Rigid back of a forearm and hand splint. Datum: wrist centre; x to the fingers, y to the thumb side, z out of the back of the forearm; mm. The hand is bent back 15°.

- Fits a cushion of two quarter ellipses per section; (y, z) of crown, little-finger side, thumb side: x −100: (0, 29.5), (−34.5, −2), (34, −2); x −8: (0, 25.5), (−34, −2), (33.5, −2); x 50: (−5, 35), (−39, 4), (50, −14); x 90: (−8, 40), (−45, 9), (59, −29).
- Thumb presses outward with 15 N at (93, 58, −19). Wrist moment 0.73 N·m.
- A thumb ring slides on from the front and sits at x 85 to 101; its channel, 23 × 6.8, takes the shell and its 3.2 mm cushion.
- Straps cross at x −103, −20 and 52.
- Flat seats: 25 square sensor mount at (22, −6, 32), facing 11° toward the elbow, its front turned 13° toward the little finger; L-shaped antenna pad, 31 × 30 over all, 30 wide in front and 17 behind, centred at (29, 48, 6), facing 50° toward the thumb, its front turned 30° toward the back of the hand.
- Thumb side: three connectors 17.4 wide at x −127.5, −109.5 and −91.5, their 14.4 wide film tails coming from below at y 39.8, clear of the strap.
- Three 3 mm leads at 4.2 pitch, clamped at x −140 by a 22 mm bar with two 2 × 8 thread-forming screws, 16 apart.
- 3 mm rivet at (−135, −11, 30), its 7 × 0.6 head sunk in the face toward the arm.
- Adaptable to the patient. 40 a year.

The shell must be stiff in use yet adaptable on the patient. PLA does both, because it softens in water at 65 °C. At that heat it burns skin, so it is shaped over padding, and only once its surface has cooled to the touch. At 40 a year it is printed, standing on a flat rear edge at x −143, so the face toward the arm needs no support.

The wall is 3 mm. The thumb extension is the critical place: 15 N acts 42 mm ahead of its 31 mm wide root. As a flat strip that gives 630 / (31 × 3² / 6) = 14 MPa, and it pulls the layers apart. The wall therefore swells to 5.5 mm there, with edges that run out smoothly.

Flat lands grow from the curved wall under sensor mount and antenna, so both sit without rocking. On the thumb side a ledge carries the connectors. A 4 mm guard stands outside the film tails and takes the strap's pressure. Its window is open below and flared, so the tails can be pushed up from the arm. The rear cheek has three round-bottomed grooves for the leads and two pilot holes for the bar's screws.

The model, in build123d:

```python
"""Shell."""

import math
from functools import cache
from build123d import *

WRIST_HEIGHT = 48
FOREARM_ROLL = 45
ARM = Pos(0, 0, WRIST_HEIGHT) * Rot(FOREARM_ROLL, 0, 0)
SHELL_WALL, SHELL_EDGE, SHELL_REAR, SHELL_WRAP = 3, 1.2, -143, 80
SHELL_ROWS = [(-160, 0, 32, -35, -2, 35.5, -2), (-100, 0, 29.5, -34.5, -2, 34, -2), (-50, 0, 27.5, -34, -2, 33.5, -2),
              (-8, 0, 25.5, -34, -2, 33.5, -2), (12, 0, 26.5, -34, -2, 35.5, -4), (30, -2, 30.5, -35, 0, 40, -7),
              (50, -5, 35, -39, 4, 50, -14), (70, -8, 39.5, -43, 8, 56, -21), (90, -8, 40, -45, 9, 59, -29), (120, -8, 32, -45, 4, 63, -42)]
SHELL_RIM = [(-149, -8), (-143, -22), (-136, -34), (-124, -41), (-105, -42), (-76, -41), (-45, -43), (-28, -56), (-12, -78),
             (8, -85), (30, -84), (48, -82), (58, -74), (62, -58), (65, -37), (67, -11), (69, 8), (70, 23), (71, 32), (69, 38), (63, 41),
             (56, 43), (51, 47), (51, 53), (57, 57), (67, 61), (76, 68), (86, 73), (97, 75), (103, 77), (105, 81), (103, 85), (97, 87), (84, 87),
             (60, 89), (30, 90), (0, 88), (-40, 84), (-90, 84), (-122, 84), (-136, 78), (-143, 66), (-149, 52)]
THUMB_RIB = [(20, 62, 82, -0.5), (35, 57, 85, 1.8), (50, 57, 86, 2.5), (62, 62, 86, 2.2), (73, 69, 86, 1.3), (84, 75, 85, -0.3)]
LEDGE_FACE, LEDGE_X, LEDGE_Z, LEDGE_PAD = 37.5, (-137, -82), (-18, 8), (54, 18, 1.5)
GUARD_Y, GUARD_FOOT, GUARD_ROUND, GUARD_CHEEK = (40.8, 44.8), -27, 3, 2.5
CLAMP_Z = (-22, 0)
CLAMP_THICK = 4
CLAMP_END = 3
CLAMP_PITCH = 4.2
LINER_OVERHANG = 2
RIM_POINTS = 200
TIE_PATCH = (-29, -6, -141, 11)
RIVET = 3
RIVET_HEAD = (7, 0.6)
RIVET_PLAY = 0.2
CASE_HALF = 12.5
CASE_PLAY = 0.3
LEAD_IN = 0.4
SCREW_PILOT = 1.7
PILOT_DEEP = 4.8
HAND_SEAT = Pos(22.3, -6, 33.5) * Rot(4, -11, -13)
SEAT_THICK, SEAT_DEEP, SEAT_CORNER = 1.2, 8, 2
ANTENNA = Pos(40, 15, 91) * Rot(-5, -3, -30)
ANTENNA_PAD, ANTENNA_PAD_THICK = [((-16.5, -1.5), (-8, 22)), ((-32, -12), (-8, 9))], 3
ARRAY_PLUG_LEAD = (1.8, 2.8)
ARRAY_LEAD = 3
LOW = (Align.CENTER, Align.CENTER, Align.MIN)


def spot(frame, x=0, y=0, z=0):
    return (frame * Pos(x, y, z)).position


def way(frame, x=0, y=0, z=0):
    return (spot(frame, x, y, z) - frame.position).normalized()


def between(rows, x):
    """The sizes at x, on smooth curves that pass through the rows and never overshoot them."""
    k = max(0, min(len(rows) - 2, sum(r[0] <= x for r in rows) - 1))

    def slope(j, i):
        rates = [(b[i] - a[i]) / (b[0] - a[0]) for a, b in zip(rows[max(j - 1, 0):j + 1], rows[max(j - 1, 0) + 1:j + 2])]
        return 2 * rates[0] * rates[-1] / (rates[0] + rates[-1]) if rates[0] * rates[-1] > 0 else 0

    a, b = rows[k], rows[k + 1]
    step = b[0] - a[0]
    t = (x - a[0]) / step
    return [(1 + 2 * t) * (1 - t) ** 2 * a[i] + t * t * (3 - 2 * t) * b[i] + t * (1 - t) * step * ((1 - t) * slope(k, i) - t * slope(k + 1, i)) for i in range(1, len(a))]


def shell_section(x, angle):
    """Two quarter ellipses, which run on straight past SHELL_WRAP so that the shell lifts off the arm."""
    crown_y, crown_z, *sides = between(SHELL_ROWS, x)
    side_y, side_z = sides[2:] if angle > 0 else sides[:2]
    turn, past = math.radians(min(abs(angle), SHELL_WRAP)), math.radians(max(abs(angle) - SHELL_WRAP, 0))
    return Vector(x, crown_y + (side_y - crown_y) * (math.sin(turn) + past * math.cos(turn)), side_z + (crown_z - side_z) * (math.cos(turn) - past * math.sin(turn)))


def shell_normal(x, angle):
    return (shell_section(x + 2, angle) - shell_section(x - 2, angle)).cross(shell_section(x, angle + 1) - shell_section(x, angle - 1)).normalized()


def shell_point(x, angle, lift=0):
    return shell_section(x, angle) + shell_normal(x, angle) * lift


@cache
def shell_face(lift=0):
    """The untrimmed face between shell and liner, or one parallel to it."""
    grid = [[shell_point(x, angle, lift) for angle in range(-108, 109, 9)] for x in range(-160, 121, 10)]
    return Face.make_surface_from_array_of_points(grid, tol=0.08, min_deg=3, max_deg=3)


@cache
def trimmed(overhang):
    """The shell's inner face inside its rim, grown by overhang."""
    rim = Edge.make_spline([(x, angle, 0) for x, angle in SHELL_RIM])
    places = [tuple(rim.position_at(k / RIM_POINTS))[:2] for k in range(RIM_POINTS + 1)]
    points, knife = [shell_point(*place) for place in places], []
    for k, place in enumerate(places):
        normal = shell_normal(*place)
        outward = (points[min(k + 1, RIM_POINTS)] - points[max(k - 1, 0)]).cross(normal).normalized()
        knife.append([points[k] + outward * overhang + normal * reach for reach in (-2, 0, 2)])
    face = shell_face().split(Plane.YZ.offset(SHELL_REAR - 2 * LINER_OVERHANG))
    pieces = face.split(Face.make_surface_from_array_of_points(knife, tol=0.15, max_deg=3), keep=Keep.ALL)
    return min(pieces, key=lambda f: f.bounding_box().max.X)


def seat(frame, plan, heading=None):
    """A flat land that grows out of the shell's wall."""
    with BuildPart() as part:
        extrude(frame * plan, amount=2 * SEAT_DEEP if heading is None else 3 * SEAT_DEEP, dir=heading or way(frame, z=-1))
    return max(part.part.split(shell_face(SHELL_WALL / 2), keep=Keep.ALL), key=lambda s: s.center().Z + s.center().Y * way(frame, z=1).Y)


def patches(spans, radius):
    """Rectangles that overlap, each from and to in x and in y, as one outline with round corners."""
    with BuildSketch() as plan:
        for (x0, x1), (y0, y1) in spans:
            with Locations(((x0 + x1) / 2, (y0 + y1) / 2)):
                Rectangle(x1 - x0, y1 - y0)
        fillet(plan.vertices(), radius)
    return plan.sketch


def thumb_rib():
    """Its sections are lenses, whose edges run out inside the wall."""
    sections = []
    for x, first, last, high in THUMB_RIB:
        places = [(first + (last - first) * k / 6, 1 - (k / 3 - 1) ** 2) for k in range(7)]
        outer = [shell_point(x, a, SHELL_WALL - 0.7 + (high + 0.7) * swell) for a, swell in places]
        inner = [shell_point(x, a, SHELL_WALL / 3) for a, _ in places]
        outer, inner = ([Vector(x, p.Y + (p.X - x) * (n := shell_normal(x, a)).X / n.Y, p.Z) for p, (a, _) in zip(line, places)] for line in (outer, inner))
        sections.append(Face(Wire([Edge.make_spline(outer), Edge.make_line(outer[-1], inner[-1]), Edge.make_spline(inner[::-1]), Edge.make_line(inner[0], outer[0])])))
    with BuildPart() as part:
        loft(sections)
    return part.part


ANTENNA_SEAT = ARM.inverse() * ANTENNA * Pos(0, 0, -ANTENNA_PAD_THICK)
LEDGE = Plane((0, LEDGE_FACE, 0), x_dir=(1, 0, 0), z_dir=(0, -1, 0))
RIVET_PLACE = (TIE_PATCH[2] + TIE_PATCH[3] / 2, sum(TIE_PATCH[:2]) / 2 - 1)
RIVET_AT = Plane(shell_point(*RIVET_PLACE, RIVET_HEAD[1]), z_dir=shell_normal(*RIVET_PLACE)).location
CLAMP_WIDE, CLAMP_LONG = LEDGE_X[0] - SHELL_REAR, CLAMP_Z[1] - CLAMP_Z[0]
CLAMP_AT = Pos(SHELL_REAR + CLAMP_WIDE / 2, LEDGE_FACE + LEDGE_PAD[2] + ARRAY_PLUG_LEAD[1] + ARRAY_LEAD / 2, sum(CLAMP_Z) / 2) * Rot(90, 0, 0)
CLAMP_GROOVES = {"finger": CLAMP_PITCH, "flexor": 0, "thumb": -CLAMP_PITCH}
CLAMP_SCREWS = [(0, side * (CLAMP_LONG / 2 - CLAMP_END)) for side in (-1, 1)]


def ledge():
    """The plate for the array connectors, with the guard under it and the seat of the lead clamp behind it."""
    (inner, outer), back, low, front = GUARD_Y, LEDGE_FACE - SHELL_WALL, LEDGE_Z[0], LEDGE_X[1] + GUARD_CHEEK
    with BuildPart() as part:
        with BuildSketch(Plane.YZ.offset(SHELL_REAR)) as section:
            Polygon((back, GUARD_FOOT + GUARD_ROUND), (inner, GUARD_FOOT), (outer, GUARD_FOOT), (outer, low), (LEDGE_FACE, low), (LEDGE_FACE, low + 2 * SEAT_CORNER), (back, low + 2 * SEAT_CORNER), align=None)
            fillet(section.vertices().sort_by_distance((outer, GUARD_FOOT, 0))[0], GUARD_ROUND)
            fillet([section.vertices().sort_by_distance((*corner, 0))[0] for corner in ((back, GUARD_FOOT + GUARD_ROUND), (outer, low))], SHELL_EDGE)
        extrude(amount=front - SHELL_REAR)
        extrude(LEDGE * patches([((LEDGE_X[0], front), LEDGE_Z)], SEAT_CORNER), amount=SHELL_WALL)
        with BuildSketch(Plane.YZ.offset(LEDGE_X[0])):  # the tails' window, open below and flared to lead them in
            Polygon((back - 1, GUARD_FOOT), (inner + 2 * LEAD_IN, GUARD_FOOT), (inner, GUARD_FOOT + 4 * LEAD_IN), (inner, low), (back - 1, low), align=None)
        extrude(amount=LEDGE_X[1] - LEDGE_X[0], mode=Mode.SUBTRACT)
        with Locations(CLAMP_AT):
            Box(CLAMP_WIDE, CLAMP_LONG, CLAMP_AT.position.Y - back, align=LOW)
            Box(CLAMP_WIDE, CLAMP_LONG + 2 * CASE_PLAY, CLAMP_THICK, align=(Align.CENTER, Align.CENTER, Align.MAX), mode=Mode.SUBTRACT)
            with Locations(*CLAMP_SCREWS):
                Cylinder(SCREW_PILOT / 2, PILOT_DEEP, align=LOW, mode=Mode.SUBTRACT)
        with BuildSketch(CLAMP_AT * Plane.YZ.location):
            with Locations(*[(y, 0) for y in CLAMP_GROOVES.values()]):
                SlotOverall(2 * ARRAY_LEAD, ARRAY_LEAD, rotation=90)
        extrude(amount=CLAMP_WIDE / 2, both=True, mode=Mode.SUBTRACT)
    return part.part


@cache
def make_shell():
    with BuildPart() as part:
        thicken(trimmed(0), SHELL_WALL, normal_override=(0, 0, 1))
        fillet(part.edges().sort_by(SortBy.LENGTH)[-2:].sort_by(lambda e: e.bounding_box().max.Z)[-1], SHELL_EDGE)
        split(bisect_by=Plane.YZ.offset(SHELL_REAR))
        add(thumb_rib())
        add(seat(HAND_SEAT * Pos(0, 0, -SEAT_THICK), patches([[(-CASE_HALF - 0.5, CASE_HALF + 0.5)] * 2], SEAT_CORNER)))
        add(seat(ANTENNA_SEAT, patches(ANTENNA_PAD[:1], SEAT_CORNER)))
        add(seat(ANTENNA_SEAT, patches(ANTENNA_PAD[1:], SEAT_CORNER), (0, -1, -0.1)))
        add(ledge())
        with Locations(RIVET_AT):
            Cylinder(RIVET / 2 + RIVET_PLAY, 2 * SHELL_WALL, mode=Mode.SUBTRACT)
            Cylinder(RIVET_HEAD[0] / 2 + RIVET_PLAY, SHELL_WALL, align=(Align.CENTER, Align.CENTER, Align.MAX), mode=Mode.SUBTRACT)
    return part.part


result = make_shell()
```
